The camera ball of a drone's turret tilts between two arms. A motor carries one side, and this part is the pivot on the other.

Take the flat side of the ball as datum, with the tilt axis as centre. The ball's plastic wall is 3 mm thick there, with a 16 mm hole on the axis and four 4.5 mm holes on a 19 mm radius. The arm's inner face is 6 mm away. It holds a 25 x 37 x 7 mm ball bearing, flush with that face, whose inner ring measures 28.8 mm over its shoulder. A 4 mm cable has to pass through the pivot and turn away behind it, so stop 16 mm from the ball. The ball weighs about 2.5 kg; allow 75 N on this side. It tilts through 130°, outdoors at sea. We need 24 a year.

With only 75 N to carry, the bearing and the cable set the sizes, not strength. The part is turned from 6061-T6 bar in one piece, so journal and flange run true to each other.

A 50 mm flange, 5 mm thick, spreads the load on the plastic wall. It has four M4 threads on the 19 mm radius. The screws come from inside the ball, so no heads stand in the narrow gap, and the flange clears the arm by 1 mm.

A 28 mm shoulder fills that last millimetre and touches only the bearing's inner ring. The journal is 25.01 mm, a light press in the 25 mm ring. It is 8 mm long, so it passes right through the 7 mm bearing and ends 14 mm from the ball.

The 16 mm bore matches the hole in the ball. It gives the cable room to twist as the ball tilts and leaves a 4.5 mm wall under the bearing.

At sea bare aluminium corrodes where it touches the steel ring and screws, so the part is anodised, about 10 µm thick, and sealed. Half of the coat grows outward, which adds 0.01 mm to the journal's diameter. It is therefore turned to 25.00 mm and measures 25.01 mm after the coat. The model shows this finished size.

CAD program (CadQuery, mm):

```python
"""Trunnion."""

import cadquery as cq

LEAD_IN = 0.5  # chamfer on turned ends and mouths
FLANGE_D, FLANGE_END = 50, 5
SHOULDER_D, SHOULDER_END = 28, 6
JOURNAL_D, JOURNAL_END = 25.01, 14  # the journal is turned to 25.00, and anodising brings it to 25.01
BORE_D = 16
TILT_BOLT_D = 4
TILT_BOLT_R = 19

result = (
    cq.Workplane("XY")
    .circle(FLANGE_D / 2)
    .extrude(FLANGE_END)
    .faces(">Z")
    .edges()
    .chamfer(LEAD_IN)
    .faces(">Z")
    .workplane()
    .circle(SHOULDER_D / 2)
    .extrude(SHOULDER_END - FLANGE_END)
    .faces(">Z")
    .workplane()
    .circle(JOURNAL_D / 2)
    .extrude(JOURNAL_END - SHOULDER_END)
    .faces(">Z")
    .workplane()
    .hole(BORE_D)
    .faces("<Z or >Z")
    .edges()
    .chamfer(LEAD_IN)
)

tilt_bolts = (
    cq.Workplane("XY")
    .polarArray(TILT_BOLT_R, 45, 360, 4)
    .circle(TILT_BOLT_D / 2)
    .extrude(FLANGE_END)
)
result = result.cut(tilt_bolts)
```
